This part joins the steering head of a 420 kg self-driving sweeper to the underside of its frame. Measured from the steering axis, rearward positive, it meets the flat undersides of two cross tubes at −125 to −85 and +125 to +165 mm, and two upright ribs, 6.35 thick with their outer faces 110 to either side, stand on it; from below comes the head, with a spigot of 80 mm, a flange of 124 and four M8 bolts on a 104 circle, at 45° to the direction of travel. The front wheel brings up to 2,070 N upward and 1,650 N fore or aft at the ground, 440 mm lower, in rain and grit, and 200 are needed a year.

The wheel's fore-and-aft force is the hard case: 1,650 N × 0.44 m = 730 N m has to go into two tubes 210 mm apart. A flat plate does this, laser cut from 7.94 mm S235 and welded in.

The tubes react with 730 / 0.21 = 3,480 N. At the edge of the head's flange, 63 mm from the rear tube, that bends the 228 mm wide plate with 219 N m, or 91 MPa. The upward load adds about 22, which leaves half of the steel's 235 MPa.

The plate is 270 long. It laps 30 under each tube and stops 10 short of the tube's far side, which leaves a ledge for the weld. Its sides stand 4 outside the ribs for the same reason. The 80.3 hole centres the head's spigot, so the four bolt holes can be an easy 9 mm. The corners are rounded to 10.

The part in FreeCAD (millimetres):

```python
"""Head plate. The origin is on the floor under the rear axle; x points rearward, z up, and the steering axis stands at x = -830."""

import math
import FreeCAD as App
import Part
from FreeCAD import Vector

DECK_T = 4.76
THICK = 7.94
TUBE = 40
TUBE_H = 30
BELT = 483  # height above the floor of the top of the deck, the sheet that lies on the frame's tubes
RAIL_TOP = BELT - DECK_T
RAIL_LOW = RAIL_TOP - TUBE_H
FRAME_FRONT, FRAME_REAR = -955, 350
STEER_X = -830
CROSS_X = (FRAME_FRONT + TUBE / 2, -685, -360, -190, FRAME_REAR - TUBE / 2)
HEAD_PLATE_Y = 110
HEAD_D = 80
HEAD_PCD = 104


def sin(a):
    return math.sin(math.radians(a))


def cos(a):
    return math.cos(math.radians(a))


def ring_of(d, count, start=0):
    """Points on a pitch circle."""
    return [(d / 2 * cos(start + 360 * k / count), d / 2 * sin(start + 360 * k / count)) for k in range(count)]


def rect(u0, u1, v0, v1, r):
    """A plate with rounded corners, its underside at the head plate's height."""
    box = Part.makeBox(u1 - u0, v1 - v0, THICK, Vector(u0, v0, RAIL_LOW - THICK))
    upright = [e for e in box.Edges if e.BoundBox.ZLength > THICK / 2]
    return box.makeFillet(r, upright)


def holes(points, d):
    return [Part.makeCylinder(d / 2, THICK, Vector(x, y, RAIL_LOW - THICK)) for x, y in points]


def shifted(points, u, v=0):
    return [(p[0] + u, p[1] + v) for p in points]


plate = rect(FRAME_FRONT + 10, CROSS_X[1] + 10, -HEAD_PLATE_Y - 4, HEAD_PLATE_Y + 4, 10)
plate = plate.cut(holes([(STEER_X, 0)], HEAD_D + 0.3))
plate = plate.cut(holes(shifted(ring_of(HEAD_PCD, 4, 45), STEER_X), 9))

result = plate
Part.show(result)
```
